- Closes the wiring room at the back of a robot's base and carries everything that plugs in there. It must come out with its wiring attached.
- Datum: the robot's centre line y = 0, floor z = 0.
- Opening behind it: y ±66, z 33 to 150. M5 threads at y ±72, z 40, 91.5 and 143.
- Power socket: body 46 mm, flange 58 mm square, M3 screws on a 46 mm square.
- Encoder socket: body 36 mm, flange 46 mm square, M3 screws on a 37 mm square. Both reach 18 mm behind the seats of their flanges.
- Circuit board inside, 120 × 58 mm, centred at y 0, z 111, 10 mm off the plate; M3 at y ±55, z 87 and 135.
- A second panel stands on M4 pillars at (−58, 72), (58, 74) and (−9, 41).
- The plate must be earthed, and tight to IP54 with a flat gasket.
- 300 a year.

A flat steel sheet does this job, laser cut and then tapped. DC01 is cheap and conducts, so the plate can also earth the socket shells. Bare, it would rust, so it is painted; the paint must stay out of the tapped holes, because the shells are earthed through their screws, with serrated washers under the heads. It must also stay off the inner face under the board's four standoffs, which join the screens of the encoder cables to the plate.

It measures 156 × 142 mm and laps the opening by 12 mm all round, enough for the gasket and the six M5.

The board takes the room above z 82, so both sockets go below it: power at (21, 58), encoders at (−35, 60). The larger hole then ends at z 81, and 4 mm stay free between the flanges.

At 3 mm thick the sheet holds six turns of an M3 thread, so the sockets screw straight into it without nuts. A tapped M5 at (58, 48) takes the earth stud. The board's screws pass through 3.4 mm holes, each with a rubber sealing washer under its head to keep water out. The earth stud has one too, and each socket seats on a flange gasket of its own. Thread lock seals the sockets' screws; once tightened, their threads still touch metal and conduct. The three pillar holes are cut to 4 mm for pressed-in studs.

The part in CadQuery (millimetres):

```python
"""Connector plate, drawn flat: x is the robot's y, y is its height z, and the outer face lies on z = 0."""

import cadquery as cq

CLEAR = {3: 3.4, 4: 4.5, 5: 5.5, 6: 6.6, 8: 9, 10: 11, 12: 13.5}


def grid(us, vs):
    return [(u, v) for u in us for v in vs]


def both(size):
    return -size, size


TUNNEL = (132, 33, 150)  # width, floor, roof
TUNNEL_MID = (TUNNEL[1] + TUNNEL[2]) / 2
PLATE_SPOTS = grid(both(72), (40, TUNNEL_MID, 143))
PLATE = (156, 142, 3)  # connector plate
SOCKET_SPOTS = [(21, 58), (-35, 60)]  # power, encoders
POWER_SOCKET, ENCODER_SOCKET = (46, 58, 46, 46), (36, 46, 37, 46)  # body, flange, screw square, height
SOCKET_SCREWS = [(y + u, z + v) for (y, z), size in zip(SOCKET_SPOTS, (POWER_SOCKET, ENCODER_SOCKET)) for u, v in grid(both(size[2] / 2), both(size[2] / 2))]
EARTH_STUD = (58, 48)
BOARD_Z = 111
BOARD_HOLES = grid(both(55), both(24))
PILLAR = (4, 7, 90)
PILLAR_SPOTS = [(-58, 72), (58, 74), (-9, 41)]

PLATE_STANDOFFS = [(y, z + BOARD_Z) for y, z in BOARD_HOLES]

result = (
    cq.Workplane("XY")
    .box(*PLATE, centered=(True, True, False))
    .translate((0, TUNNEL_MID, 0))
    .edges("|Z")
    .fillet(4)
    .faces(">Z")
    .workplane(origin=(0, 0, PLATE[2]))
    .pushPoints(PLATE_SPOTS)
    .hole(CLEAR[5])
    .pushPoints(SOCKET_SPOTS[:1])
    .hole(POWER_SOCKET[0] + 0.5)
    .pushPoints(SOCKET_SPOTS[1:])
    .hole(ENCODER_SOCKET[0] + 0.5)
    .pushPoints(PLATE_STANDOFFS)
    .hole(CLEAR[3])
    .pushPoints(PILLAR_SPOTS)
    .hole(PILLAR[0])
    .pushPoints(SOCKET_SCREWS)
    .hole(3)
    .pushPoints([EARTH_STUD])
    .hole(5)
)
```
